- Dummy steering wheel for a toy dumper. It doesn't turn, but children will pull and hook it.
- It sits on a black plastic column with a flat round head, 7.4 mm across.
- From the head rises a spigot, 4 mm thick at its foot and 3.2 mm at 2.2 mm up. Above that a stub is melted down into a head, 4.4 mm across and 1.3 mm high, which may not stand proud.
- A tipping skip passes close by: no more than 15.5 mm across.
- A 90 N pull on one side must not take it off the column.
- It should look slim, as on a real machine.
- 100,000 a year.

PA6 is tough and can be moulded this fine. The mould parts through the middle of the rim and, between the spokes, steps down to the foot of the boss. A pin from each side forms the bore and its recess.

Pulled at one side of the rim, the wheel tips about the edge of its boss. The boss therefore flares out to the column's full 7.4 mm head. With the rim at 6.1 mm radius, 90 N becomes 90 x (6.1 + 3.7) / 3.7 = 238 N on the spigot; a boss without the flare would raise this.

The bore follows the spigot's taper with 0.1 mm of play. A recess on top, about 4.5 mm wide and 1.3 mm deep, takes the melted head flush.

Three spokes, 1.5 mm wide, deepen from 1.4 mm at the rim to 3.3 mm near the boss, where bending is greatest. The rim is 14 mm across and 1.8 mm thick. That is the weak spot: between two spokes it yields at about 8 x 50 x 0.57 / 12.8 = 18 N. I accept this for the slim look, since the rim then bends for good but does not tear off. At 90 N its 12.8 mm arc draws up into a V over the 10.6 mm between its ends, at 34°. Each arm then carries 90 / (2 x sin 34°) = 80 N, or 80 / 2.54 = 31 MPa, against the 50 MPa at which PA6 yields.

The model, in OpenSCAD:

```openscad
// Steering wheel. The origin is the centre of the rim and z points up the spigot; the column's head lies at z = -BOSS_LOW.

$fn = 96;

CORNER = 0.5;
LEAD_IN = 0.3;
WHEEL_D = 14;
WHEEL_RIM = 1.8;
SPOKES = 3;
SPOKE_W = 1.5;
SPOKE_TOP = 0.7;
SPOKE_KNEE = 4.3;
SPOKE_TURN = 40;
SPOKE_ROUND = 0.6;
BOSS_D = 5.4;
BOSS_TOP = 0.9;
BOSS_LOW = 2.6;
POST_HEAD_D = 7.4;
SPIGOT_ROOT = 4;
SPIGOT_D = 3.2;
SPIGOT_HEAD_D = 4.4;
SPIGOT_HEAD_H = 1.3;
STAKE_PLAY = 0.1;

ring = (WHEEL_D - WHEEL_RIM) / 2;
shoulder = BOSS_TOP - SPIGOT_HEAD_H;

function unit(v) = v / norm(v);

// arc of radius r that rounds corner p on the way from a to b
function rounded(a, p, b, r, steps = 12) =
    let (
        u = unit(a - p),
        v = unit(b - p),
        half = acos(u * v) / 2,
        centre = p + unit(u + v) * r / sin(half),
        start = p + u * r / tan(half) - centre,
        from = atan2(start[1], start[0]),
        sweep = -sign(cross(u, v)) * (180 - 2 * half)
    )
    [for (i = [0 : steps])
        let (t = from + sweep * i / steps)
        centre + r * [cos(t), sin(t)]];

// a rib that deepens from the rim to the foot of the boss
module spoke() {
    root = BOSS_D / 2 - 0.3;
    round_z = SPOKE_TOP - SPOKE_ROUND;
    hull() {
        rotate([90, 0, 0])
            linear_extrude(SPOKE_W, center = true)
                polygon([
                    [root, -BOSS_LOW],
                    [SPOKE_KNEE, -BOSS_LOW],
                    [ring, -SPOKE_TOP],
                    [ring, round_z],
                    [root, round_z]
                ]);
        for (side = [-1, 1])
            translate([root, side * (SPOKE_W / 2 - SPOKE_ROUND), round_z])
                rotate([0, 90, 0])
                    cylinder(r = SPOKE_ROUND, h = ring - root);
    }
}

module section() {
    mouth = [(SPIGOT_ROOT + STAKE_PLAY) / 2, -BOSS_LOW];
    waist = [BOSS_D / 2 + 0.1, -WHEEL_RIM / 2];
    foot = [POST_HEAD_D / 2, -BOSS_LOW];
    foot_top = [POST_HEAD_D / 2 - 0.05, CORNER - BOSS_LOW];
    brim = [BOSS_D / 2, BOSS_TOP];
    throat = [(SPIGOT_D + STAKE_PLAY) / 2, shoulder];
    polygon(concat(
        rounded(throat, mouth, foot, LEAD_IN),
        [foot, foot_top],
        rounded(foot_top, waist, brim, 1),
        [
            brim,
            [(SPIGOT_HEAD_D + STAKE_PLAY) / 2, BOSS_TOP],
            [SPIGOT_HEAD_D / 2, shoulder],
            throat
        ]
    ));
}

module rim() {
    rotate_extrude()
        translate([ring, 0])
            circle(d = WHEEL_RIM, $fn = 48);
}

module wheel() {
    union() {
        rotate_extrude()
            section();
        for (i = [0 : SPOKES - 1])
            rotate([0, 0, SPOKE_TURN + i * 360 / SPOKES])
                spoke();
        rim();
    }
}

wheel();
```
